Behind the coils of a servo motor, this part holds the flat copper links in place and apart from the windings while they are soldered at over 221 °C, and later at 125 °C in potting. It rests on twelve insulator walls, 73.7 to 74.9 mm from the axis, and lets through 24 wires of 2.52 mm: twelve at a radius of 73.9, one of them at the top and the rest every 30°, and twelve at 57.0, each 22.4° anticlockwise of an outer one, seen from the rear. Eyes 6.4 mm across lie on it round every wire, and three 2 mm socket pins come 0.5 mm through the links at x = -7, 0 and 7, y = 67.5; it may fill radii from 52 to 79, and 20,000 are needed a year.

PPS with 40% glass stands the soldering iron beside it and insulates at 125 °C. A flat ring, injection moulded with all its holes, needs no second operation.

The copper eyes set the ring's width. They reach from a radius of 53.8 to 77.1 mm, so the ring runs from 53.5 to 77.5 and backs each eye fully. That also covers the insulator walls it rests on.

The wire holes are 2.7 mm, 0.18 more than the wire. This guides the 24 leads closely enough for the links to drop over them. But the ring itself has to go over all 24 at once, and square-edged holes take a wire only 0.09 mm out of place; bent copper leads as thick as these stand further off than that. So each wire hole has a cone on the coils' side (z = 0), 4 mm across at the face and 0.65 mm deep: it catches a wire up to 0.7 mm out, and the same core pins form it. The three holes under the socket pins are 3.5 mm, since the pin tips and their solder stand out below the links. But for the cones, the ring is 1.5 mm thick throughout, so it fills and cools evenly.

The model, in FreeCAD:

```python
"""Connection board."""

import math
import FreeCAD as App
import Part
from FreeCAD import Vector

SLOTS = 12
TOOTH_W = 15
TOOTH_TO = 73.7
PAPER = 0.25
WIRE_ROOM = 2.6
ROWS, ROW_PITCH, LAYER_PITCH = 13, 1.32, 2.24  # the wire moves on by a row at each end of the tooth, and lies in the grooves of the layer below
WINDING = (range(0, 13), range(12, 1, -1), range(2, 13), range(12, 7, -1))  # each layer's rows, left and right of the tooth in turn: 40 passes, 20 turns
JOG = 5.2
RING_T = 1.5
RING_R = (53.5, 77.5)
LEAD_EYE = (6.4, 2.7)
LEAD_IN = 0.65  # the cone that catches each wire, on the coils' side
FEED_PITCH = 7
FEED_Y = 67.5
FEED_PIN = 2


def polar(radius, degrees):
    return radius * math.cos(math.radians(degrees)), radius * math.sin(math.radians(degrees))


def turned_by(point, degrees):
    (c, s), (x, y) = polar(1, degrees), point
    return x * c - y * s, x * s + y * c


PASSES = [(layer, (-1) ** (row + layer + 1) * (TOOTH_W / 2 + PAPER + WIRE_ROOM / 2 + layer * LAYER_PITCH), TOOTH_TO - PAPER - WIRE_ROOM / 2 - (ROWS - 1 - row) * ROW_PITCH)
          for layer, rows in enumerate(WINDING) for row in rows]
COIL_START, LAST_PASS = PASSES[0][1:], PASSES[-1][1:]
COIL_END = tuple(v * (1 + JOG / math.hypot(*LAST_PASS)) for v in LAST_PASS)
TOOTH_PITCH = 360 / SLOTS
STATOR_ANGLE = math.degrees(math.atan2(*COIL_END))  # it brings one coil's end to the top
TEETH = [STATOR_ANGLE + TOOTH_PITCH * k for k in range(SLOTS)]
COIL_LEADS = [turned_by(lead, a) for a in TEETH for lead in (COIL_START, COIL_END)]
FEEDS = [(k * FEED_PITCH, FEED_Y) for k in (-1, 0, 1)]  # U, V, W: this sequence turns the shaft anticlockwise, seen from its tip

holes = [Part.makeCylinder(RING_R[0], RING_T)]
for places, d in ((COIL_LEADS, LEAD_EYE[1]), (FEEDS, FEED_PIN + 1.5)):
    for x, y in places:
        holes.append(Part.makeCylinder(d / 2, RING_T, Vector(x, y, 0)))
board = Part.makeCylinder(RING_R[1], RING_T).cut(holes).Solids[0]

# the wire holes are the smallest
wire_edges = [e for e in board.Edges
              if isinstance(e.Curve, Part.Circle)
              and e.CenterOfMass.z < RING_T / 2
              and e.Curve.Radius < LEAD_EYE[1] / 2 + 0.01]
board = board.makeChamfer(LEAD_IN, wire_edges)

result = board
Part.show(result)
```
